A toy's foot drive steps down 3 to 1 at each stage. One gear is to serve at all three middle shafts, taking drive on a large wheel and passing it on by a small one.

Datum: the large wheel's inner face; plus is toward the cover.
- Module 0.5, 20° pressure angle, 10 mm between centres. The driving pinion has 10 teeth, profile shift +0.3.
- The next large wheel has 30 teeth, shift -0.3, and lies from -3 to -0.6 mm.
- Fixed steel pin, 2 mm. Cover's ceiling at +2.6 mm and case's floor under the small teeth at -3.3 mm, each where it is nearest. Round room of 16.4 mm.
- Fastest place: 3,230 rpm. Heaviest place: 50 mN·m at the next wheel, or 6.7 N on the small teeth.
- Greased for life.
- 1,200,000 a year.

Using one gear three times means sizing it for the last place and letting it run at the speed of the first. Moulded acetal does both, and turns on a steel pin without a bush.

The large wheel has 30 teeth and is 2.4 mm wide; the small one has 10 and is 3.2 mm long, enough to cross the next wheel's full face. The wheels pass each other with 0.6 mm between them. Shifts of -0.3 and +0.3 strengthen the small teeth and keep the centres. With a form factor of 0.3, 6.7 N gives 6.7 / (2.4 x 0.5 x 0.3) = 19 MPa at their roots.

The bore is 2.15 mm, free on its pin. A ring-shaped recess 0.9 mm deep in the outer face thins the web to 1.5 mm, and gives the mould's gate a place where its mark lies below the running face.

The model, in build123d:

```python
"""Compound gear."""

import functools
import math
from build123d import *

RUN = 0.15
LEAD_IN = 0.3
MODULE, PINION_TEETH, WHEEL_TEETH, SHIFT, BACKLASH = 0.5, 10, 30, 0.3, 0.12
GEAR_W = 2.4
GEAR_STEP = 3
SHAFT_D = 2
X, Y, Z = Vector(1, 0, 0), Vector(0, 1, 0), Vector(0, 0, 1)
UP = (X, Y, Z)


def spot(frame, u, v, w):
    return frame[0] * u + frame[1] * v + frame[2] * w


def polar(r, degrees, about=(0, 0)):
    return about[0] + r * math.cos(math.radians(degrees)), about[1] + r * math.sin(math.radians(degrees))


def peg(frame, at, d, w0, w1, draft=0):
    """A round pin or hole, d across at depth w0; with draft it narrows toward w1."""
    plane, length = Plane(spot(frame, *at, w0), x_dir=frame[0] * 0.6 + frame[1] * 0.8, z_dir=frame[2] * (w1 - w0)), abs(w1 - w0)
    return Solid.make_cone(d / 2, d / 2 - length * math.tan(math.radians(draft)), length, plane) if draft else Solid.make_cylinder(d / 2, length, plane)


def bore(frame, at, d, mouth, floor, draft=0):
    """A hole for a pin, with a lead-in at its mouth."""
    way = math.copysign(1, floor - mouth)
    return peg(frame, at, d, mouth, floor, draft) + peg(frame, at, d + 2 * LEAD_IN + 0.2, mouth - 0.1 * way, mouth + (LEAD_IN + 0.1) * way, 45)


@functools.cache
def toothed(teeth, shift):
    """An involute wheel of 20 degrees with rounded roots and a tooth on +x."""
    pitch, angle = MODULE * teeth / 2, math.radians(20)
    base, tip, root = pitch * math.cos(angle), pitch + MODULE * (1 + shift), pitch - MODULE * (1.25 - shift)
    involute = lambda a: math.tan(a) - a
    thick = MODULE * (math.pi / 2 + 2 * shift * math.tan(angle)) - BACKLASH / 2
    half = lambda r: math.degrees(thick / (2 * pitch) + involute(angle) - involute(math.acos(min(base / r, 1))))
    low, edges = root + 0.3 * MODULE, []
    start = max(base, low)
    radii = (start, (start + tip) / 2, tip)
    for k in range(teeth):
        at = 360 * k / teeth
        rising, falling = ([polar(r, at + s * half(r)) for r in radii] for s in (-1, 1))
        foot, heel, following = polar(low, at - half(low)), polar(low, at + half(low)), polar(low, at + 360 / teeth - half(low))
        edges += [Edge.make_line(foot, rising[0]), Edge.make_line(falling[0], heel)] if low < base else []
        edges += [Edge.make_three_point_arc(*rising), Edge.make_line(rising[2], falling[2]), Edge.make_three_point_arc(*falling), Edge.make_three_point_arc(heel, polar(root, at + 180 / teeth), following)]
    return Face(Wire(edges))


with BuildPart() as part:
    extrude(toothed(WHEEL_TEETH, -SHIFT), GEAR_W, dir=Z)
    extrude(toothed(PINION_TEETH, SHIFT), GEAR_STEP + 0.2, dir=-Z)
    with BuildSketch(Plane.XY.offset(GEAR_W)):
        Circle(5.4)
        Circle(2.2, mode=Mode.SUBTRACT)
    extrude(amount=-0.9, mode=Mode.SUBTRACT)
    add(bore(UP, (0, 0), SHAFT_D + RUN, GEAR_W, -GEAR_STEP - 1), mode=Mode.SUBTRACT)

result = part.part
```
